We need the fixed outer body of a robot joint reducer, 6,000 a year. Distances run forward from its rear mounting face.

The robot's housing takes a 222 h7 rim with sixteen M8 bolts on 208, and a 190 h7 band from 18 to 32. Ahead of that the robot's bore stays 190, and the arm sweeps past at 78. A 182 x 2 O-ring seals the rear face.

Inside, two bearing rings of 175 diameter and 12 width press toward each other, their inner faces at 16 and 39. Between them forty loose 8 mm pins, 22.8 long, stand on a 154 circle with half of each exposed. A 180 x 8 lip seal closes the front around a 160 hub.

The pins bring 784 N m, or 3,920 in a crash. The bearings bring 7,800 N thrust and 2,150 N m tilt. Lifting eyes are M8. Grease inside, oil mist outside.

The body is a stepped ring with many bores, loaded mostly through bolts and bearing shoulders. Ductile iron, sand cast, gives that shape with little to cut away and stands the crash load.

A 23 mm land between the bearing shoulders holds the pins. Its forty grooves are fine-bored as full holes, true to the ground bearing seat, and then opened to 154. That leaves exact half rounds with 4 mm of iron between them. Lead-ins at the rear help the pins in.

The barrel is 189, so it slips through the robot's 190 bore, with 7 mm of wall around the front bearing and 4.5 around the seal. It ends at 64, clear of the arm. The flange is 18 thick, up to the 190 band. The O-ring groove is 1.5 deep, a squeeze of a quarter. Reliefs 0.3 deep at both bearing shoulders let the grinding wheel run out. Two M8 holes, opposite each other between bolts, take lifting eyes.

The model, in CadQuery:

```python
"""Case."""

import cadquery as cq

EDGE, LEAD_IN = 0.5, 1.0                            # chamfers
RELIEF_DEEP = 0.3
PINS = 40
PIN_D = 8
PIN_R = 77
LAND_W = 23
MAIN_D = 175
MAIN_W = 15
MAIN_HOUSING = MAIN_D + 0.015                       # H6
SPACER_T = 2
SEAL_D, SEAL_W = 180, 8
ORING_BORE = 182
ORING_GROOVE_W = 2.7
ORING_GROOVE_DEEP = 1.5
LENGTH = 84
HUB_PROUD = 14
CASE_Z, RIM_T = 6, 5
LAND_Z = RIM_T + SPACER_T + MAIN_W
LAND_END = LAND_Z + LAND_W
FLANGE_D, FLANGE_T, PILOT_D, PILOT_L, BARREL_D = 222, 18, 190, 14, 189
PILOT_BLEND = 1
BOLTS, BOLT_D, BOLT_R = 16, 9, 104
LIFT_HOLES, LIFT_THREAD, LIFT_ANGLE = 2, 8, 1.5 * 360 / BOLTS
SEAT_RELIEF_W = 2
CASE_L = LENGTH - HUB_PROUD - CASE_Z
REAR_SEAT, FRONT_SEAT = LAND_Z - CASE_Z, LAND_END - CASE_Z


def half_section(*corners):
    """The section of a round piece through corners (diameter, z) or (diameter, z, chamfer)."""
    points = [cq.Vector(d / 2, z) for d, z, *_ in corners]
    outline = []
    for i, (_, _, *size) in enumerate(corners):
        point = points[i]
        if size:
            for neighbour in (points[i - 1], points[(i + 1) % len(points)]):
                outline.append(point + (neighbour - point).normalized() * size[0])
        else:
            outline.append(point)
    return cq.Workplane("XZ").polyline(outline).close()


def through_hole(d, length, edge=EDGE):
    """The room of a hole from z = 0 up, chamfered at both mouths."""
    return half_section(
        (0, 0), (d + 2 * edge, 0), (d, edge), (d, length - edge), (d + 2 * edge, length), (0, length)
    ).revolve(360, (0, 0, 0), (0, 1, 0))


def around(tool, radius, count, start=0):
    """Copies of a tool, evenly spaced on a circle."""
    return (
        cq.Workplane("XY")
        .polarArray(radius, start, 360, count)
        .eachpoint(lambda loc: tool.val().moved(loc))
    )


relief_d, groove_d = MAIN_D + 2 * RELIEF_DEEP, ORING_BORE + 2 * ORING_GROOVE_W
step_z = FLANGE_T + PILOT_L
case = half_section(
    (MAIN_HOUSING, 0, LEAD_IN), (ORING_BORE, 0), (ORING_BORE, ORING_GROOVE_DEEP), (groove_d, ORING_GROOVE_DEEP), (groove_d, 0),
    (FLANGE_D, 0, EDGE), (FLANGE_D, FLANGE_T, EDGE), (PILOT_D, FLANGE_T), (PILOT_D, step_z - EDGE), (BARREL_D, step_z),
    (BARREL_D, CASE_L, LEAD_IN), (SEAL_D, CASE_L, EDGE), (SEAL_D, CASE_L - SEAL_W), (MAIN_HOUSING, CASE_L - SEAL_W, LEAD_IN),
    (MAIN_HOUSING, FRONT_SEAT + SEAT_RELIEF_W), (relief_d, FRONT_SEAT + SEAT_RELIEF_W), (relief_d, FRONT_SEAT), (2 * PIN_R, FRONT_SEAT),
    (2 * PIN_R, REAR_SEAT, EDGE), (relief_d, REAR_SEAT), (relief_d, REAR_SEAT - SEAT_RELIEF_W), (MAIN_HOUSING, REAR_SEAT - SEAT_RELIEF_W),
).revolve(360, (0, 0, 0), (0, 1, 0))
case = (
    case.edges()
    .filter(
        lambda e: e.geomType() == "CIRCLE"
        and abs(2 * e.radius() - PILOT_D) < 0.01
        and abs(e.Center().z - FLANGE_T) < 0.01
    )
    .fillet(PILOT_BLEND)
)

# pin grooves, fine-bored from the ground bearing seat instead of form-ground, with their lead-ins
pin_groove = (
    half_section((0, REAR_SEAT), (PIN_D + 2 * EDGE, REAR_SEAT), (PIN_D, REAR_SEAT + EDGE), (PIN_D, CASE_L), (0, CASE_L))
    .revolve(360, (0, 0, 0), (0, 1, 0))
    .rotate((0, 0, 0), (0, 0, 1), 180)
)
case = case.cut(around(pin_groove, PIN_R, PINS))
case = case.cut(around(through_hole(BOLT_D, FLANGE_T), BOLT_R, BOLTS))
case = case.cut(around(through_hole(LIFT_THREAD, FLANGE_T), BOLT_R, LIFT_HOLES, LIFT_ANGLE))

result = case
```
